- Side beam of a children's ramp that hangs between two climbing frames. Two a ramp: 6,000 a year.
- Datum: the rail's middle, on the deck's mid-plane.
- The deck is 15 mm thick, 1,014 long and 320 wide, and stands 5 mm deep in each rail. Screws of 4 mm, countersunk, come from outside at 0, ±220 and ±440 mm.
- The ramp rests on two 28 mm rungs, 905 mm apart, with their axes 25.5 mm below the datum. It must also hang there when turned over, and must not slide along.
- Worst load: 500 N at mid-span on one rail, with a factor of 1.5; sag at most 5 mm.
- No piece longer than 1,200 mm. Dry rooms, bare hands and knees.

Sag sets the height. A 15 x 65 mm plywood rail with all 500 N at its middle sags 500 x 905³ / (48 x 6,000 x 343,000) = 3.8 mm and bends at 11 MPa.

Round notches of 29 mm drop over the rungs, in both edges because either face may lie upward. They are 21 mm deep and stop the ramp from sliding. Their centres lie inside the edge, so the bare mouth would be only 26 mm wide; 8 mm radii on the lips open it for the 28 mm rung. Between opposite notches 23 mm of wood remains, less the deck's groove; with the load close beside the rung its shear is 1.5 x 500 / 268 = 2.8 MPa.

The deck's groove is 15.5 mm wide and 5 deep, a third of the thickness, and runs the full length.

The rail is 1,020 mm long with round ends. It is symmetric end to end and top to bottom, so one routed piece serves both sides of the ramp. Outline and notch edges are rounded to 3 mm; the groove's mouths are only sanded. Paint finishes it.

The model, in FreeCAD:

```python
"""Rail."""

import math

import FreeCAD as App
import Part
from FreeCAD import Vector

PANEL_T = 15
EDGE_R = 3  # on the edges of the outline and its notches
RUNG_D = 28
PLAY = 0.5  # for the deck in its groove, before the paint
HOUSING = 5
GROOVE_W = PANEL_T + PLAY
SCREW_HEAD = 8
SCREW_HOLE = 4.5
RAMP_L = 1020
RAIL_H = 65
NOTCH_SPAN, NOTCH_W, LIP_R = 905, RUNG_D + 1, 8
DECK_GAP = 4  # over a hooked rung: too narrow for the 5 mm finger rod of EN 71
DECK_PITCH = 220


def row(pitch, count):
    """Evenly spaced places along x, about the origin."""
    return [(k - (count - 1) / 2) * pitch for k in range(count)]


DECK_SCREWS = row(DECK_PITCH, 5)
RUNG_DROP = PANEL_T / 2 + DECK_GAP + RUNG_D / 2  # a hooked rung's axis below the deck's middle
NOTCH_Y = RUNG_DROP + (NOTCH_W - RUNG_D) / 2

# centre of a notch's rounded lip, from the notch's own centre
lip_y = RAIL_H / 2 - LIP_R - NOTCH_Y
lip_x = math.sqrt((NOTCH_W / 2 + LIP_R) ** 2 - lip_y**2)
# where the lip runs into the notch
k = (NOTCH_W / 2) / (NOTCH_W / 2 + LIP_R)
meet_x, meet_y = k * lip_x, NOTCH_Y + k * lip_y
# halfway round the lip
mid_angle = (math.pi / 2 + math.atan2(-lip_y, lip_x)) / 2
mid_x = lip_x - LIP_R * math.cos(mid_angle)
mid_y = NOTCH_Y + lip_y + LIP_R * math.sin(mid_angle)

end_x, edge_y = (RAMP_L - RAIL_H) / 2, RAIL_H / 2

outline = []
for side in (1, -1):  # either face can lie upward
    start = Vector(-side * end_x, side * edge_y, 0)
    for x in (-NOTCH_SPAN / 2, NOTCH_SPAN / 2):
        lip_start = Vector(side * (x - lip_x), side * edge_y, 0)
        notch_start = Vector(side * (x - meet_x), side * meet_y, 0)
        notch_end = Vector(side * (x + meet_x), side * meet_y, 0)
        lip_end = Vector(side * (x + lip_x), side * edge_y, 0)
        outline += [
            Part.LineSegment(start, lip_start),
            Part.Arc(lip_start, Vector(side * (x - mid_x), side * mid_y, 0), notch_start),
            Part.Arc(notch_start, Vector(side * x, side * (NOTCH_Y - NOTCH_W / 2), 0), notch_end),
            Part.Arc(notch_end, Vector(side * (x + mid_x), side * mid_y, 0), lip_end),
        ]
        start = lip_end
    end = Vector(side * end_x, side * edge_y, 0)
    outline += [
        Part.LineSegment(start, end),
        Part.Arc(end, Vector(side * RAMP_L / 2, 0, 0), Vector(side * end_x, -side * edge_y, 0)),
    ]

wire = Part.Wire([curve.toShape() for curve in outline])
rail = Part.Face(wire).extrude(Vector(0, 0, PANEL_T))
rail = rail.makeFillet(EDGE_R, [e for e in rail.Edges if e.BoundBox.ZLength < PANEL_T / 2])

groove = Part.makeBox(
    RAMP_L + 10, GROOVE_W, HOUSING, Vector(-(RAMP_L + 10) / 2, -GROOVE_W / 2, 0)
)
rail = rail.cut(groove)

head_depth = SCREW_HEAD / 2  # 90 degree countersink
for x in DECK_SCREWS:
    rail = rail.cut(Part.makeCylinder(SCREW_HOLE / 2, PANEL_T, Vector(x, 0, 0)))
    rail = rail.cut(
        Part.makeCone(0, SCREW_HEAD / 2, head_depth, Vector(x, 0, PANEL_T - head_depth))
    )

result = rail
Part.show(result)
```
